The air valve of a blast gun sits in a chamber that is closed from the rear by this part. Count forward from the gun body's rear face. The chamber is 12.5 mm in bore, with an M14 × 1.5 thread 18 mm deep, and a copper ring 14 × 18 × 1.5 seals against the face. Air enters from the side between about 20 and 28 mm. A coil spring, 8 mm outside and 6 inside, must be supported at 15 mm and kept straight. The valve's stem ends at 27.5 mm when shut, normally moves back 3 mm, and must never move more than 3.8. The line pressure is up to 8.6 bar, and the spring pushes with up to 34 N. It is opened now and then to grease the valve. 3,000 a year.

One turned part can close the chamber, seat the spring and stop the stem, because all three lie on the same axis. I turn it from 18 mm hexagon brass bar. The bar's own flats become the spanner head, 5 mm thick, and they just cover the 18 mm copper ring.

The thread is 14 mm long, with a relief under the head so that it screws down fully on the ring. A line pressure of 8.6 bar on the M14 thread pushes with 0.86 × 154 = 132 N, which is little for it.

The plug's flat end stops at 15 mm, where the spring sits, and so stays 5 mm clear of the air entry. From there a post 5.2 mm thick goes on inside the spring, with 0.4 mm of room all round. It is slim enough to let air pass. It ends at 23.7 mm, exactly 3.8 short of the resting stem. Its tip is chamfered to find its way into the spring.

The part in build123d (millimetres):

```python
"""Valve plug. Its post guides the spring and stops the stem. z runs forward along the valve; the gun body's rear face is at z = -38."""

from build123d import *

VALVE_REAR = -38
PLUG_THREAD = 14
WASHER = 1.5
VALVE_STOP = 3.8
SPRING_X = (-23, -5.5)
PLUG_HEX = 18
PLUG_HEAD = 5


def turn(profile, about=Pos(), mode=Mode.ADD):
    """Revolves (radius, height) points about the z axis of a place."""
    with BuildSketch(Plane(about * Rot(X=90))) as section:
        Polygon(*profile, align=None)
    revolve(section.sketch, about.z_axis, mode=mode)


def hexagon(flats, z0, z1, bore=0, mode=Mode.ADD):
    with BuildSketch(Plane.XY.offset(z0)) as section:
        RegularPolygon(flats / 2, 6, major_radius=False)
        if bore:
            Circle(bore / 2, mode=Mode.SUBTRACT)
    extrude(section.sketch, z1 - z0, mode=mode)


STEM_TAIL = SPRING_X[1] - 5
PLUG_SEAT, PLUG_POST = VALVE_REAR - WASHER, STEM_TAIL - VALVE_STOP
PLUG_SHAPE = [(2.1, PLUG_POST), (2.6, PLUG_POST - 0.5), (2.6, SPRING_X[0]), (6, SPRING_X[0]), (PLUG_THREAD / 2, SPRING_X[0] - 1), (PLUG_THREAD / 2, PLUG_SEAT + 2.5), (5.9, PLUG_SEAT + 2.5), (5.9, PLUG_SEAT)]

with BuildPart() as plug:
    hexagon(PLUG_HEX, PLUG_SEAT - PLUG_HEAD, PLUG_SEAT)
    turn([(0, PLUG_POST), *PLUG_SHAPE, (0, PLUG_SEAT)])

result = plug.part
```
